A drag chain brings cables to the moving carriage of a robot's lift. Its moving end needs a bracket on the carriage's right side.

Origin: the lower of two threads in the carriage's side face; x outwards, y to the rear, z up, in mm.

- Carriage: flat side face from y = −7.5 to 7.5, with M4 threads at z = 0 and 24.
- Chain end: its back lies in the plane y = 12.5 and is held by two M3 screws from the front, at x = 26, z = 104 and 118.
- The chain itself fills the space from x = −2 to 32, y = −7.5 to 12.5, from z = 96 upwards.
- The column's side wall is at x = −5.
- Load: the weight of chain and cables, about 5 N, moving at 150 mm/s.

A hundred a year are enough.

The two faces to join stand at right angles, so one bend in a sheet does it. One flange lies on the carriage's side, and the other passes behind the chain.

The load is tiny, and the M3 threads decide the thickness: 3 mm gives them six turns, with no nuts behind. DC01 folds well at an inner radius of 3.

The bracket is 138 high, from 10 below the lower carriage screw to 10 above the upper chain screw. The side flange can't go all the way, because the chain fills that corner from z = 96. It stops at 92. Above that only the rear flange goes on, flat against the chain's back. Lower down, the rear flange is narrowed to 20 from the carriage's face.

It is laser-cut, tapped M3 in the two chain holes, bent once, tumbled and powder coated with those threads plugged.

The model, in CadQuery:

```python
"""Chain arm, in the robot's coordinates: the brief's origin lies at (60, -52.5, 414), and the axes point the same ways."""

import cadquery as cq

CLEAR = {3: 3.4, 4: 4.5, 5: 5.5, 6: 6.6, 8: 9.0}  # ISO 273 medium
WING_XS = (47.5, 60)
WING_YS = (-45, -60)
SHELF_Z = 461
CHAIN_X = 75
CHAIN_W = 34
CHAIN_T = 20
CHAIN_R = 38
CHAIN_Y = -50
CHAIN_END_ZS, CHAIN_SCREW_X, CHAIN_SCREW_DZS, BRACKET_T = (510, 945), 86, (8, 22), 3
CHAIN_ARM_SCREWS = [(-52.5, 414), (-52.5, 438)]


def block(xs, ys, zs):
    size = [abs(b - a) for a, b in (xs, ys, zs)]
    return cq.Workplane(origin=tuple(sum(span) / 2 for span in (xs, ys, zs))).box(*size)


CHAIN_BACK_YS = (CHAIN_Y + CHAIN_T / 2, CHAIN_Y + 2 * CHAIN_R + CHAIN_T / 2)  # the faces that the chain's ends are screwed to
CHAIN_EDGE_X = CHAIN_X + CHAIN_W / 2


def make_chain_arm():
    x, y, end = WING_XS[1], CHAIN_BACK_YS[0], CHAIN_END_ZS[0]
    t = BRACKET_T
    arm = (
        cq.Workplane("XY", origin=(0, 0, 404))
        .moveTo(CHAIN_EDGE_X, y)
        .lineTo(x + 2 * t, y)
        .tangentArcPoint((x + t, y - t), relative=False)
        .lineTo(x + t, WING_YS[1] + 2)
        .lineTo(x, WING_YS[1] + 2)
        .lineTo(x, y - t)
        .tangentArcPoint((x + 2 * t, y + t), relative=False)
        .lineTo(CHAIN_EDGE_X, y + t)
        .close()
        .extrude(end + 32 - 404)
    )
    arm = arm.cut(block((x - 1, x + 10), (WING_YS[1], y + 5), (end - 4, end + 40)))
    arm = arm.cut(block((x + 20, CHAIN_EDGE_X), (y - 1, y + 5), (404, SHELF_Z)))
    arm_holes = (
        cq.Workplane("YZ", origin=(x, 0, 0))
        .pushPoints(CHAIN_ARM_SCREWS)
        .circle(CLEAR[4] / 2)
        .extrude(t)
    )
    chain_holes = (
        cq.Workplane("XZ", origin=(0, y, 0))
        .pushPoints([(CHAIN_SCREW_X, end + z) for z in CHAIN_SCREW_DZS])
        .circle(3 / 2)
        .extrude(-t)
    )
    return arm.cut(arm_holes).cut(chain_holes)


result = make_chain_arm()
```
